1,000 a year of the left rear post of a small racing drone's cage. It ties the deck to a sloping roof and holds one end of a lamp board.

Take the centre of the deck's top face as origin, left +x, tail +y, up +z, in mm. The deck has a groove 0.8 deep and 5.1 wide, centred on x = 16.5. It starts at y = 23.8 and is open at the deck's rear edge, y = 31.7. An M3 bolt rises in it at y = 28, to 4 above the deck.

The roof's underside is 18.9 high at y = 23.4 and drops 11 degrees to the rear. An M3 screw enters there, square to it, 4 deep at x = 16.5.

The lamp board is 1 thick, from y = 24.9 to 25.9. Its end tongue is 4.4 high, centred at z = 7.7, and reaches from x = 13.7 to 15.7. It is bedded in adhesive. A landing on the roof can press on the post with 150 N.

One bolt cannot stop a post from turning, so the foot is a 5 mm wide block that fits the groove with 0.05 mm each side. It is 6.4 mm long. From there the post leans forward, because the roof screw lies 4.6 mm ahead of the deck bolt.

The lamp board's tongue enters a pocket 2 mm deep, 1.3 mm wide and 5.4 mm high in the inner face. That leaves 0.15 mm on each side of the board for adhesive.

The outer face has a waist 1.6 mm deep. Behind the pocket 1.4 mm of metal remains. The section there is about 17 mm², so 150 N gives 9 MPa in direct compression. Bending more than doubles that, still far below yield.

I mill it from 7075-T6 and anodise it. The M3 threads are blind and countersunk. The lower one is 0.8 mm deeper, since that end starts below the deck's surface. The long outer edges are chamfered 0.3 mm.

CAD program (CadQuery, mm):

```python
"""Rear post left. The origin lies 11.3 mm below the centre of the deck's top face."""

import math
import cadquery as cq

BOLT_HEAD_H = 1.3
BOTTOM_T, ARM_T, PLATE_T = 3, 5, 2
Z_BOTTOM = BOLT_HEAD_H
Z_ARM = Z_BOTTOM + BOTTOM_T
Z_MIDDLE = Z_ARM + ARM_T
Z_DECK = Z_MIDDLE + PLATE_T
POST_X, POST_Y = 16.5, 28
SLOPE, Z_TOP = math.radians(11), 36.8
TOP_REAR_S = 24.2
POST_W, REAR_FOOT = 5, 6.4
SEAT_DEPTH = 0.8
CAGE_IN = POST_X - POST_W / 2
CAGE_OUT = CAGE_IN + PLATE_T
TAB_R = 0.55
REAR_CHAMFER = 0.3
POST_TAP_DEPTH, POST_DRILL_DEPTH, M3_CORE, POST_SINK = 4.8, 5.6, 2.5, 3.5
WAIST_DEPTH, WAIST_Z = 1.6, (15.8, 20, 22.8, 24.6)
LAMP_BOARD = (27.4, 8, 1)
LAMP_Y = 24.9
LAMP_Z = 19
LAMP_TONGUE, LAMP_PLAY = (2, 4.4), 0.15  # bedded in silicone adhesive in the posts' pockets
TOP = cq.Plane(origin=(0, 0, Z_TOP), xDir=(1, 0, 0), normal=(0, math.sin(SLOPE), math.cos(SLOPE)))


def on_top(s, height=0):
    """The (y, z) of a place s along the top plate, at a height over its upper face."""
    p = TOP.toWorldCoords((0, s, height))
    return p.y, p.z


def outline(workplane, corners):
    """A closed wire of straight edges, with a tangent arc at each corner that has a radius. The first corner is sharp."""
    wire = workplane.moveTo(*corners[0][:2])
    for before, here, after in zip(corners, corners[1:], corners[2:] + corners[:1]):
        p, radius = cq.Vector(*here[:2]), here[2] if len(here) > 2 else 0
        if not radius:
            wire = wire.lineTo(p.x, p.y)
            continue
        back, on = (cq.Vector(*before[:2]) - p).normalized(), (cq.Vector(*after[:2]) - p).normalized()
        half = back.getAngle(on) / 2
        reach = radius / math.tan(half)
        start, end = p + back * reach, p + on * reach
        middle = p + (back + on).normalized() * (radius / math.sin(half) - radius)
        wire = wire.lineTo(start.x, start.y).threePointArc((middle.x, middle.y), (end.x, end.y))
    return wire.close()


def under_top(s, depth=0, radius=0):
    return (*on_top(s, -PLATE_T - depth), radius)


Z_SEAT = Z_DECK - SEAT_DEPTH
REAR_POST = [(POST_Y - REAR_FOOT / 2, Z_SEAT), (POST_Y + REAR_FOOT / 2, Z_SEAT), (POST_Y + REAR_FOOT / 2, 16, 2), (28.2, 20.5, 3), under_top(TOP_REAR_S + 3.3),
             under_top(TOP_REAR_S - 3), under_top(TOP_REAR_S - 3, 7, 2), (22.8, 19.5, 3), (POST_Y - REAR_FOOT / 2, 14.5, 3)]
REAR_HOLES = (POST_Y, Z_SEAT, TOP_REAR_S)


def post_mouths(y, z, s):
    """The mouths of the bolt's hole from below and the screw's through the top plate."""
    return [(cq.Plane(origin=(POST_X, y, z), xDir=(1, 0, 0), normal=(0, 0, -1)), Z_DECK - z),
            (cq.Plane(origin=(POST_X, *on_top(s, -PLATE_T)), xDir=(1, 0, 0), normal=TOP.zDir), 0)]


def post_waist():
    """What is cut from the rear post's outer face, seen from the front."""
    face, (low, first, last, high) = CAGE_IN + POST_W, WAIST_Z
    corners = [(face + POST_W, 0), (face, 0), (face, low, 2), (face - WAIST_DEPTH, first, 2), (face - WAIST_DEPTH, last, 2), (face, high, 1), (face, Z_TOP), (face + POST_W, Z_TOP)]
    return outline(cq.Workplane("XZ"), corners).extrude(-2 * POST_Y)


# the post with its waist, and the long edges of its outer face
post = (
    outline(cq.Workplane("YZ", origin=(CAGE_IN, 0, 0)), REAR_POST)
    .extrude(POST_W)
    .cut(post_waist())
    .edges()
    .filter(lambda edge: edge.BoundingBox().xmin > CAGE_OUT and abs(edge.tangentAt(0.5).z) > 0.3)
    .chamfer(REAR_CHAMFER)
)

# pocket for the lamp strip's tongue
lamp_pocket = (
    cq.Workplane("YZ", origin=(CAGE_IN, LAMP_Y + LAMP_BOARD[2] / 2, LAMP_Z))
    .rect(LAMP_BOARD[2] + 2 * LAMP_PLAY, LAMP_TONGUE[1] + 1)
    .extrude(LAMP_TONGUE[0])
    .edges("|X")
    .fillet(TAB_R)
)
post = post.cut(lamp_pocket)

# blind, countersunk M3 holes
for mouth, deeper in post_mouths(*REAR_HOLES):
    post = (
        post.copyWorkplane(cq.Workplane(mouth))
        .pushPoints([(0, 0)])
        .cskHole(3, POST_SINK, 90, depth=POST_TAP_DEPTH + deeper)
        .pushPoints([(0, 0)])
        .hole(M3_CORE, depth=POST_DRILL_DEPTH + deeper)
    )

result = post
```
